Equipment racks and consoles stand in rows on a simulator's moving deck, and each row of feet needs something to screw into, since the deck is 3 mm steel sheet. Design the piece for one row in the rear module, 48 a year. Measured aft from the module's front seam, M8 feet come down at 352, 418, 962, 1,138 and 1,682 mm, through bases 6 mm thick. Deck joists, 60 mm wide, cross below at 31, 590, 1,180 and 1,770 mm. A rack weighs 60 kg; with hard stops of the platform, one foot may press or pull with 0.7 kN. Racks are changed from above, and nothing may cross the seam, because the modules part there.

The feet fall between joists, so the piece has to be a small beam as well as a thread. I use flat bar in S235, 50 × 12 mm, sawn to 1,768 mm and welded to the deck. It runs from 2 mm behind the seam to the middle of the last joist, and so rests on a joist at both ends.

The worst place is the first span, where the feet at 352 and 418 mm may press together. Taken as a simple span of 559 mm, its front joist carries 0.51 kN, and 0.51 kN × 321 mm gives 165 N m. At a threaded hole in 12 mm of thickness that is about 163 MPa, without counting the deck sheet's help.

Five M8 holes are tapped through, one for each foot. An M8 × 14 screw passes the 6 mm base and holds on 8 mm of thread, and its tip stays 4 mm clear of the deck. One long bar also keeps the feet in line better than separate blocks would.

CAD program (build123d, mm):

```python
"""Rear wall track.

x runs aft from the bar's front end, which lies 2 mm behind the seam; z = 0 is at half its thickness, and z points up.
RACKS_X, CONSOLE_X and WALL_TRACKS count from the simulator's middle, where the seam lies at 890.
"""

import math
from build123d import *

def tan(degrees):
    return math.tan(math.radians(degrees))


def corners(x, y):
    return [(x, y), (-x, y), (-x, -y), (x, -y)]


COARSE = {4: 0.7, 5: 0.8, 6: 1, 8: 1.25, 10: 1.5, 12: 1.75, 16: 2, 20: 2.5, 24: 3}
DRILL_POINT = 118
TRACK = {"type": "rect", "w": 50, "h": 12}
RACKS_X = (360, 970, 1580)
CONSOLE_X = 2300
RACK_SCREWS = corners(272, 125)
WALL_TRACKS = ((64, 888), (892, 2660))
X = Vector(1, 0, 0)
Z = Vector(0, 0, 1)
SIDES = (-1, 1)  # front and aft foot of a rack


def hole(at, along, d, depth, **more):
    return {"at": tuple(at), "along": tuple(along), "d": d, "depth": depth, **more}


def tapped(at, along, size, deep, pitch=None):
    """A thread, with its core hole drilled three pitches further."""
    pitch = pitch or COARSE[size]
    return hole(at, along, round(size - pitch + 0.01, 1), deep + 3 * pitch, tap=size, tap_depth=deep, pitch=pitch)


def drill(holes):
    """Cuts a table of holes from the part in hand: each with its drill's point, a thread at its major diameter."""
    cutters = []
    for h in holes:
        r, plane = h["d"] / 2, Plane(h["at"], z_dir=h["along"])
        wide, deep = h.get("tap") or h.get("ream"), h.get("tap_depth", h["depth"] - 0.5)
        mouth = [(wide / 2, 0), (wide / 2, deep), (r, deep)] if wide else [(r, 0)]
        if "countersink" in h:
            mouth = [(h["countersink"] / 2, 0), (r, h["countersink"] / 2 - r)]
        outline = [(0, 0), *mouth, (r, h["depth"]), (0, h["depth"] + r / tan(h.get("angle", DRILL_POINT) / 2))]
        cutters.append(plane * Solid.revolve(Face(Wire.make_polygon([(a, 0, b) for a, b in outline])), 360, Axis.Z))
    for cutter in cutters:
        add(cutter, mode=Mode.SUBTRACT)


def profile(section, plane=Plane.YZ):
    """The sketch of a stock section."""
    with BuildSketch(plane) as sketch:
        w, h, wall = (section.get(size) for size in ("w", "h", "wall"))
        if section["type"] == "box":
            RectangleRounded(w, h, section["r"])
            RectangleRounded(w - 2 * wall, h - 2 * wall, section["r"] - wall, mode=Mode.SUBTRACT)
        elif section["type"] == "angle":
            Polygon((0, 0), (w, 0), (w, wall), (wall, wall), (wall, h), (0, h), align=None)
        elif section["type"] == "rect":
            Rectangle(w, h)
        else:
            Circle(section["d"] / 2)
            if wall:
                Circle(section["d"] / 2 - wall, mode=Mode.SUBTRACT)
    return sketch.sketch


def track_holes(places):
    return [tapped((x, 0, TRACK["h"] / 2), -Z, 8, TRACK["h"] + 3) for x in places]


WALL_TRACK_L, REAR_TRACK_L = [end - start for start, end in WALL_TRACKS]
RACK_FEET = [x + s * RACK_SCREWS[0][0] for x in (*RACKS_X, CONSOLE_X) for s in SIDES]
WALL_TRACK_HOLES, REAR_TRACK_HOLES = [track_holes(x - start for x in RACK_FEET if start < x < end) for start, end in WALL_TRACKS]
section = TRACK
length = REAR_TRACK_L
start = 0
end = 0
holes = REAR_TRACK_HOLES

spare = 500
with BuildPart() as bar:
    extrude(profile(section, Plane.YZ.offset(-spare)), length + 2 * spare, dir=X)
    split(bisect_by=Plane((0, 0, 0), z_dir=(1, -tan(start), 0)), keep=Keep.TOP)
    split(bisect_by=Plane((length, 0, 0), z_dir=(1, -tan(end), 0)), keep=Keep.BOTTOM)
    drill(holes)

result = bar.part
```
